Two screws lock a 26-way cable plug to a servo drive; each is tightened to 0.2 N m, about 400 N of tension, and must never drop into the machine when undone. Measured forward from the face of the plug's ABS hood on which the head bears, and which may see 20 MPa, the hood's bore is 2.4 mm wide as far as 10.75 mm, 2.1 mm through a rib to 12.35 mm and 2.8 mm beyond, the hood's front wall ends at 20.65 mm, and the drive's post, tapped M2.5 right through, may begin at 20.8 mm. The hood opens lengthwise along these bores, so the screw is laid in from the side; undone, its tip must lie behind the front wall's outer face, while its head slides back past the hood's neck, 3.03 mm from the screw's axis, and the dry bay's machines take 8,000 a year.

To leave the post and still be kept, the screw has its thread ahead of a thinner waist. The 1.9 mm waist runs in the rib's 2.1 mm bore, which the 2.5 mm thread cannot pass. After 17 turns, or 17 x 0.45 = 7.65 mm, the thread meets the rib and the tip lies 0.3 mm behind the front wall's outer face.

The waist is the weakest section: 400 N on 2.84 mm² is 141 MPa in tension. Tightening adds twist, so its strength is to be tested.

A plain 4 mm head would press on the ABS with 50 MPa. A flange 5.6 mm across and 0.7 mm thick has 20 mm² round the bore and brings that to 20 MPa. It still passes the neck with 0.23 mm to spare.

Cold heading in C10C forms head and flange without cutting them from thick bar. The 2.2 mm shank is the right blank for rolling M2.5, so the 8 mm thread needs no other diameter. The waist is turned, the head has a 0.5 mm slot, and the screw is nickel-plated.

The model, in build123d:

```python
"""Jackscrew. Z points forward, to its tip; the hood's face on which the head bears is at PLUG_SHOULDER, 23.8 mm behind the origin."""

from build123d import *

SLOT = (0.5, 1.0)
PLUG_SHOULDER = -23.8
JACK_THREAD = 2.5
JACK_THREAD_L = 8
JACK_SHANK, JACK_HEAD, JACK_FLANGE, JACK_TIP = 2.2, (4.0, 2.0), (5.6, 0.7), 4.2  # the flange spreads its pull on the hood
JACK_WAIST, JACK_WAIST_END = 1.9, -13.5  # runs in the rib that keeps the screw


def top_edges(part):
    return part.edges().group_by(Axis.Z)[-1]


def slotted_screw(steps, point):
    """Diameters and their ends along Z, from the head to the tip."""
    with BuildPart() as screw:
        for d, z0, z1 in steps:
            with BuildSketch(Plane.XY.offset(z0)):
                Circle(d / 2)
            extrude(amount=z1 - z0)
        chamfer(top_edges(screw), point)
        chamfer(screw.edges().group_by(Axis.Z)[0], 0.3)
        with Locations((0, 0, steps[0][1])):
            Box(2 * steps[0][0], SLOT[0], 2 * SLOT[1], mode=Mode.SUBTRACT)
    return screw.part


flange, thread_end = PLUG_SHOULDER - JACK_FLANGE[1], JACK_TIP - JACK_THREAD_L

result = slotted_screw([(JACK_HEAD[0], PLUG_SHOULDER - JACK_HEAD[1], flange), (JACK_FLANGE[0], flange, PLUG_SHOULDER), (JACK_SHANK, PLUG_SHOULDER, JACK_WAIST_END),
                      (JACK_WAIST, JACK_WAIST_END, thread_end), (JACK_THREAD, thread_end, JACK_TIP)], 0.3)
```
